The operator of a wafer dryer watches the rotor through its door, which also guards him from it. A steel yoke on the hinge side carries this pane.

- Datum: the bowl's axis and the front of its face plate; x to the right, y up, in mm.
- An inflated seal presses on the pane's rear, 9.3 ahead of the plate, on a circle 376 across, with up to 165 N.
- The yoke's front is 22 ahead of the plate. Its inner edge runs, above and below alike, from x −8 to 71 at y 195, slopes to x 99, y 178, and goes on to x 193, where it turns upright.
- Three 5 mm pins point inward from the yoke, 15.65 ahead of the plate: at x 0 to y ±175, and at y 0 to x 185.
- The pane carries an M6 lock pin at x −132, y 193, pulled with 130 N, and a magnet in an M6 x 12 case at x −130, y −190.
- Limits: x −228, y ±210.
- Water, and nitrogen to 70 °C.
- 150 a year.

The pane has to be seen through, seal flat and hold a lock pin. I mill it from clear acrylic, 12.7 mm thick, and polish it. That thickness fills the space from the seal's face to the yoke's front.

On the left it is a plain rectangle, 410 mm high, which reaches past lock pin and magnet. On the right its edge follows the yoke with 0.8 mm of gap, since acrylic grows more than steel as it warms and must not be wedged. The seal's circle still lies at least 4 mm inside the edge.

The yoke's pins enter plain 5.1 mm holes, so no thread there strains the plastic. These holes end 1.2 mm beyond the pins' tips. Acrylic outgrows steel by about 0.000054 per K, so with only 0.2 mm there, 0.2 / (175 × 0.000054) = 21 K of warming would use it up, and with nitrogen at 70 °C the pins would wedge the pane. From 20 to 70 °C the holes' ends close in on the pins by 185 × 50 × 0.000054 = 0.5 mm at most, which leaves 0.7 mm. Along the yoke the pane outgrows the steel by 194.2 × 50 × 0.000054 = 0.52 mm a side, just more than a gap of 0.5 mm would take. The 0.8 mm takes it, and still leaves the seal's circle 4.2 mm inside the edge. End corners are rounded to 4 mm, also the inner ones at the yoke's tips, where a crack could start.

Lock pin and magnet screw into M6 threads through the full thickness. With 9 mm of thread engaged, the pull gives about 130 / (π × 5 × 9 × 0.5) = 1.8 MPa of shear.

The model, in FreeCAD:

```python
"""Window."""

import FreeCAD as App
import Part
from FreeCAD import Vector

X, Y, Z = Vector(1, 0, 0), Vector(0, 1, 0), Vector(0, 0, 1)

BODY_W = 430
DOOR_H = 410
DOOR_FRONT = 22
WINDOW_T = 12.7
YOKE_EDGE = [(-8, 195), (71, 195), (99, 178), (193, 178)]
WINDOW_GAP = 0.8
WINDOW_PIN_L = 30
WINDOW_MID = DOOR_FRONT - WINDOW_T / 2
LOCK_X = -132
LOCK_Y = 193
LOCK_STUD = (6, WINDOW_T - 0.5, DOOR_FRONT - WINDOW_T, 1)
DOOR_SENSOR = (-130, -190)
DOOR_MAGNET = (6, 12)


def drill(shape, d, at, along, depth):
    return shape.cut(Part.makeCylinder(d / 2, depth, at, along))


def both_sides(half):
    return [*half, *[(x, -y) for x, y in half[::-1]]]


def outline(corners, z=0):
    points = [Vector(x, y, z) for x, y in corners]
    return Part.Face(Part.makePolygon(points + points[:1]))


def window_pins():
    return [(Vector(0, DOOR_H / 2, WINDOW_MID), Y), (Vector(0, -DOOR_H / 2, WINDOW_MID), -Y), (Vector(BODY_W / 2, 0, WINDOW_MID), X)]


edge = [(x - WINDOW_GAP, y - WINDOW_GAP) for x, y in YOKE_EDGE]
corners = both_sides([(-BODY_W / 2, DOOR_H / 2), (edge[0][0], DOOR_H / 2), *edge])
window = outline(corners, DOOR_FRONT).extrude(Z * -WINDOW_T)

rounded = both_sides([(-BODY_W / 2, DOOR_H / 2), edge[0], edge[-1]])  # the end corners, and the inside ones at the yoke's tips
uprights = [
    e for e in window.Edges
    if any(e.CenterOfMass.distanceToPoint(Vector(x, y, WINDOW_MID)) < 0.01 for x, y in rounded)
]
window = window.makeFillet(4, uprights)

for at, way in window_pins():
    window = drill(window, 5.1, at, -way, WINDOW_PIN_L + 1.2)  # room past the pins' tips, since the pane outgrows the steel
window = drill(window, LOCK_STUD[0], Vector(LOCK_X, LOCK_Y, DOOR_FRONT - WINDOW_T), Z, WINDOW_T)
window = drill(window, DOOR_MAGNET[0], Vector(*DOOR_SENSOR, DOOR_FRONT), -Z, WINDOW_T)

result = window
Part.show(result)
```
